Behind the piezo stack of a small stage sits an anchor that backs it against the 4 mm front wall. With the wall's outer face as datum, the anchor is bonded in a 5 mm bore and the stack's 3 x 3 mm end face rests at 4.4 mm, fully supported and centred. Two 0.64 mm leads run forward along opposite sides of the stack and must turn down at 3.4 mm, 1.85 mm either side of the axis. A well for them, 6 mm wide and open below, cuts into the wall's inner side from 3 mm on and reaches up to 0.8 mm below the axis. A protective tube, 6 mm outside and 5 mm inside, starts at 4.4 mm and needs locating. The stack pushes against the wall or pulls away from it with up to 32 N at each fast edge, thousands of times a second. We build 400 stages a year.

The push should go into metal, not glue, so a 6 mm collar, 0.4 mm thick, bears on the wall's inner face above the lead notches. The 32 N pull is left to the bond: about 45 mm² of it ahead of the notches gives 0.7 MPa.

The body is 4.98 mm across, 0.02 mm under its bore. Beyond the collar a 0.5 mm spigot of the same diameter locates the tube. A 4.35 mm recess in it centres the stack by its corners, which measure 4.24 mm across.

Two notches, 2 mm wide and 1.9 mm deep, open to one side and let the leads turn down. They begin 1.5 mm from the axis, exactly at the stack's flanks, so its whole end face stays backed.

Everything but the notches is turned in 303 stainless, which machines easily; the notches are milled. Only the front end, which shows in the wall, is blackened; the recess and the outside of the body are bonded, so both are left bare.

The model, in build123d:

```python
"""Anchor. Z runs inward from the wall's outer face; +X points down in the stage."""

from build123d import *

FRONT_T = 4
ANCHOR_BORE = 5
BOND = 0.02  # play of a bonded seat, off the shaft
ANCHOR_D, ANCHOR_CHAMFER = ANCHOR_BORE - BOND, 0.1
COLLAR_T, SPIGOT_L = 0.4, 0.5  # the anchor's collar seats inside the wall, and its spigot centres the cover
STACK_X, STACK_SEAT = FRONT_T + COLLAR_T, 4.35  # a recess in the spigot centres the stack by its corners
STACK_W = 3
NOTCH_W, NOTCH_L = 2, 1.9  # a notch in each side of the anchor takes a lead
NOTCH_Y = (STACK_W + NOTCH_W) / 2
COVER_D = 6
ABOVE = (Align.CENTER, Align.CENTER, Align.MIN)

with BuildPart() as anchor:
    Cylinder(ANCHOR_D / 2, STACK_X + SPIGOT_L, align=ABOVE)
    chamfer(anchor.edges().sort_by(Axis.Z)[0], ANCHOR_CHAMFER)
    with Locations((0, 0, FRONT_T)):
        Cylinder(COVER_D / 2, COLLAR_T, align=ABOVE)
    with Locations((0, 0, STACK_X + SPIGOT_L)):
        Hole(STACK_SEAT / 2, SPIGOT_L)
    with BuildSketch(Plane.XY.offset(STACK_X + SPIGOT_L)), Locations([(COVER_D / 2, y) for y in (NOTCH_Y, -NOTCH_Y)]):
        SlotCenterToCenter(COVER_D, NOTCH_W)
    extrude(amount=-NOTCH_L, mode=Mode.SUBTRACT)

result = anchor.part
```
